Inside a 400 V switch a moving piece must join two fixed contacts and carry 12 A continuously. Six go into every switch, so 600,000 are needed a year.

Take the middle of the piece as datum. The fixed contacts stand at ±6.2 mm along it. Opposite them it carries bought silver-nickel rivets with 4 mm heads and 2 mm shanks. A plastic fork, 3 mm thick, holds the piece at its middle from both edges; the gap between its prongs is 4.6 mm. A coil spring, 4.4 mm outside and 3.5 mm inside, presses on the middle of the back with 4.2 N when closed. It must not wander sideways.

The chamber is 20 mm long and 8.8 mm wide. The piece should rock a little in the fork, so that both rivets touch.

Carrying 12 A in a small chamber asks for copper, and a flat shape at this volume asks for stamping. The piece is blanked from half-hard ETP copper strip, 17 x 5.8 x 0.8 mm.

Two notches, 3.2 mm wide, take the fork's 3 mm prongs and leave a waist of 4.4 mm. The play lets the bridge rock until both rivets bear. The waist sets the current density: 12 A / (4.4 x 0.8 mm²) = 3.4 A/mm².

Holes of 2 mm at ±6.2 mm take the rivets. Their 4 mm heads stay 0.3 mm inside the ends and 0.9 mm inside the edges.

An embossed pip in the middle, 0.6 mm high and 3 mm wide at its foot, sits inside the 3.5 mm spring and centres it without another part. The ends have corners of 1.5 mm radius, and tumbling removes the burr.

CAD program (FreeCAD, mm):

```python
"""Bridge."""

import FreeCAD as App
import Part
from FreeCAD import Vector

PLAY = 0.2
TIP_SHANK = 2
TIP_Y = 6.2
BRIDGE_L, BRIDGE_W, BRIDGE_T, WAIST, PIP_D, PIP_H = 17, 5.8, 0.8, 4.4, 1.8, 0.6
FOLLOWER_T = 3


def rounded_plate(x, width, length, radius):
    """Plate centred on (x, 0), standing on z = 0, with rounded upright edges."""
    plate = Part.makeBox(width, length, BRIDGE_T, Vector(x - width / 2, -length / 2, 0))
    upright = [e for e in plate.Edges if abs(e.CenterOfMass.z - BRIDGE_T / 2) < 1e-6]
    return plate.makeFillet(radius, upright)


bridge = rounded_plate(0, BRIDGE_W, BRIDGE_L, 1.5)
for side in (-1, 1):  # notches for the follower's fork
    x = side * (BRIDGE_W + WAIST) / 2
    bridge = bridge.cut(rounded_plate(x, BRIDGE_W, FOLLOWER_T + PLAY, 0.2))
for y in (TIP_Y, -TIP_Y):
    bridge = bridge.cut(Part.makeCylinder(TIP_SHANK / 2, BRIDGE_T, Vector(0, y, 0)))

# an embossed pip centres the spring
pip = Part.makeCone(PIP_D / 2 + PIP_H, PIP_D / 2, PIP_H)
bridge = bridge.fuse(pip.translated(Vector(0, 0, BRIDGE_T))).cut(pip)

result = bridge.removeSplitter()
Part.show(result)
```
